A sprocket shaft on a tracked outdoor robot leaves its bearing housing through a rubber lip seal. The seal shouldn't run on the shaft itself, which is plain carbon steel. This part goes between them.

- Shaft: 24.98 mm diameter.
- Seal: for a 30 mm running surface, 7 mm wide, lying 2 to 9 mm outward from the outer bearing's face.
- The bearing's inner ring is at one end. The sprocket's hub is at the other, 11 mm away. An M10 bolt, class 8.8, with a locking patch, in the shaft's end clamps hub, this part and bearing ring together, so the part passes on that force.
- The hub is keyed to the shaft. Its bore has a 0.5 mm chamfer, and its keyway, which reaches 15.8 mm from the axis, is open toward this part.
- It turns with the shaft, at up to 100 rpm.
- Muddy water and grit reach the outer end.
- The seal is pushed on over the part during assembly.
- 120 a year.

Rust under a lip soon cuts it, so the running surface is stainless steel. A separate ring also means that a worn groove costs a small sleeve and not a shaft.

The sleeve is 30 mm outside and 11 mm long, and fills the gap between bearing and hub exactly. Its 25.1 mm bore slides over the shaft by hand. That clearance lets it sit up to 0.06 mm off centre, which a rubber lip follows easily at 100 rpm, where the surface moves at only 0.16 m/s. Bore and outside are turned in one chucking, so the sleeve itself adds no further run-out. Turning leaves a fine spiral, which would pump water past the lip in one direction of travel. So the outside is then polished in the same chucking, with emery cloth held without feed along the axis, to Ra 0.2 to 0.8 µm.

The clearance is also a way round the lip. The hub's keyway opens past the sleeve's rim and lets muddy water into the bore, where by itself only the clamped end face would keep it from the bearing. So the bore is smeared all round with non-hardening sealant before the sleeve goes on the shaft. Once home, the sleeve is turned once round, because the shaft's keyway wipes a strip of the bore bare on the way.

Both outer edges have a 0.5 mm chamfer, which makes the sleeve fit either way round. It is too small to lead the lip on: it starts at 29 mm, and the free lip measures about 28.5 to 29 mm, so the edge can nick it or fold it back. A larger chamfer would take away the face that bears. So the seal is greased and pushed on over a fitting cone, which slides on the shaft up to the sleeve and widens from 27 to 30 mm. The hub's key goes in only afterwards, as the cone couldn't pass it.

The ends are almost 2 mm wide, but don't bear on all of it. The hub's chamfer leaves 1.5 mm, and the rounded corner of the bearing's ring, 1 mm or more, leaves about 1 mm, or 88 mm². Fully tightened, the bolt would press on that with about 27 kN, or 310 MPa, and 303 stainless steel yields at about 240 MPa. So the bolt is tightened only to 20 N m above the drag of its locking patch, which is felt as it is screwed in. That gives about 10 kN and 114 MPa, or 223 MPa if the ring's corner measures 1.5 mm. The patch keeps so lightly tightened a bolt from turning back, and the key carries the drive's torque.

The model, in CadQuery:

```python
"""Seal sleeve. It is fitted with non-hardening sealant in its bore, and the seal goes on over a cone from 27 to 30."""

import cadquery as cq

EDGE = 0.5  # chamfer of the outer edges
TRACK_Y = 253
LUG_WIDTH = 24
TOOTH_T = LUG_WIDTH + 2
FLANGE_WEB = 6
DRIVE_BEARING, DRIVE_SEAL = (25, 52, 15), (30, 47, 7)  # 6205 and its lip seal
SHAFT_D = DRIVE_BEARING[0]
HOUSING_SEAT = 58
HULL_Y = 165


def sleeve(outside, bore, length):
    return (
        cq.Workplane("XY")
        .circle(outside / 2)
        .extrude(length)
        .faces("<Z or >Z")
        .edges()
        .chamfer(EDGE)
        .faces(">Z")
        .workplane()
        .hole(bore)
    )


result = sleeve(DRIVE_SEAL[0], SHAFT_D + 0.1, TRACK_Y - TOOTH_T / 2 - FLANGE_WEB - HULL_Y - HOUSING_SEAT)
```
